Under a conveyor, a chain runs from a drive shaft up to a roller. This part encloses its lower end and also carries the plate that holds the shaft's inner bearing.

Measure outward from that bearing plate, sideways from the shaft, and down from the roller's axle:
- Bearing plate: 330 mm wide, from 70 to 210 mm down, held by six M6 bolts at ±122 mm, 80 mm down, and ±152 mm, 134 and 188 mm down.
- At 179 mm out, the part meets a 12 mm plate and is never taken off it.
- The shaft is 119 mm down. Its chain runs 83 mm out and reaches 46 mm around the shaft.
- A support stands 88 mm to one side, from 111 to 160 mm out.
- Fitters join the chain from below by hand. A cover with M6 screws closes that access; no nut can be held inside.
- The bearing pulls up with 1.7 kN, 3.6 kN at starting.
- 200 a year.

The case has to be wide at the bearing plate and narrow beside the support. So it is a U of 4 mm S235, 158.8 mm wide, with two flanges turned outward at the bearing end to the plate's full 330 mm. That leaves over 8 mm to the support. It is laser cut, folded flanges first, welded to the 12 mm plate and powder coated.

The U works as a short cantilever. At the weld, 1.7 kN acting 195 mm away gives about 330 N m, and walls 140 mm high keep the stress under 10 MPa, or 20 MPa at starting.

Six 6.6 mm holes in the flanges take the bearing plate's bolts, and the floor runs on to meet that plate. The floor lies 42 mm below the chain. A hand hole in it, 110 × 116 mm, is centred 89.5 mm out, almost under the chain. Around it, four 8.7 mm holes take clinch nuts, so the cover's screws need no spanner inside.

CAD program (CadQuery, mm):

```python
"""Drive case. A U of sheet from the bearing plate (x = 0) to the reducer plate, with two flanges turned outward and a hand hole in its floor."""

import cadquery as cq

IN = 25.4
FORM_T = 4
PLATE_T = 12
CORNER_R = 6
CLEAR = {4: 4.5, 5: 5.5, 6: 6.6, 8: 9, 10: 11, 12: 13.5, 20: 22}
CLINCH_HOLE = 8.7
BRACKET_IN = 686
PLATE_IN = BRACKET_IN + PLATE_T
BOXED_TOP, BOXED_LOW, BOXED_IN = -70, -210, 519  # the drive case
BOXED_W, BOXED_L = 6.25 * IN, PLATE_IN - BOXED_IN  # narrower than its bearing plate, to pass the support
HAND_HOLE = (110, 116)
CASE_COVER_SCREWS = (136, 96)
BEARING_PLATE_W = 13 * IN
CASE_BOLT_AT = [(side * y, z) for side in (-1, 1) for y, z in ((122, -80), (152, -134), (152, -188))]


def channel(length, depth, flange, t):
    """A formed channel along +x: its back on the xy plane, its toes toward +z."""
    outside = (
        cq.Workplane("XY")
        .box(length, depth, flange, centered=(False, True, False))
        .edges("|X and <Z")
        .fillet(2 * t)
    )
    inside = (
        cq.Workplane("XY", origin=(0, 0, t))
        .box(length, depth - 2 * t, flange, centered=(False, True, False))
        .edges("|X and <Z")
        .fillet(t)
    )
    return outside.cut(inside)


bend, height = 2 * FORM_T, BOXED_TOP - BOXED_LOW
wall = BOXED_W / 2 - FORM_T

case = channel(BOXED_L - bend, BOXED_W, height, FORM_T).translate((bend, 0, BOXED_LOW))

# the floor runs on to the bearing plate
floor = cq.Workplane("XY", origin=(0, 0, BOXED_LOW)).box(
    bend, BOXED_W - 2 * bend - FORM_T, FORM_T, centered=(False, True, False)
)

flange = (
    cq.Workplane("XY", origin=(0, 0, BOXED_TOP))
    .moveTo(bend + 1, wall)
    .lineTo(bend, wall)
    .tangentArcPoint((0, wall + bend), relative=False)
    .lineTo(0, BEARING_PLATE_W / 2)
    .lineTo(FORM_T, BEARING_PLATE_W / 2)
    .lineTo(FORM_T, wall + bend)
    .tangentArcPoint((bend, wall + FORM_T), relative=False)
    .lineTo(bend + 1, wall + FORM_T)
    .close()
    .extrude(-(height - bend - FORM_T))
)
case = case.union(floor).union(flange).union(flange.mirror("XZ"))

bolt_holes = cq.Workplane("YZ").pushPoints(CASE_BOLT_AT).circle(CLEAR[6] / 2).extrude(FORM_T)

floor_middle = cq.Workplane("XY", origin=(BOXED_L / 2, 0, BOXED_LOW))
hand_hole = floor_middle.rect(*HAND_HOLE).extrude(FORM_T).edges("|Z").fillet(2 * CORNER_R)
cover_screws = floor_middle.rarray(*CASE_COVER_SCREWS, 2, 2).circle(CLINCH_HOLE / 2).extrude(FORM_T)

result = case.cut(bolt_holes).cut(hand_hole).cut(cover_screws)
```
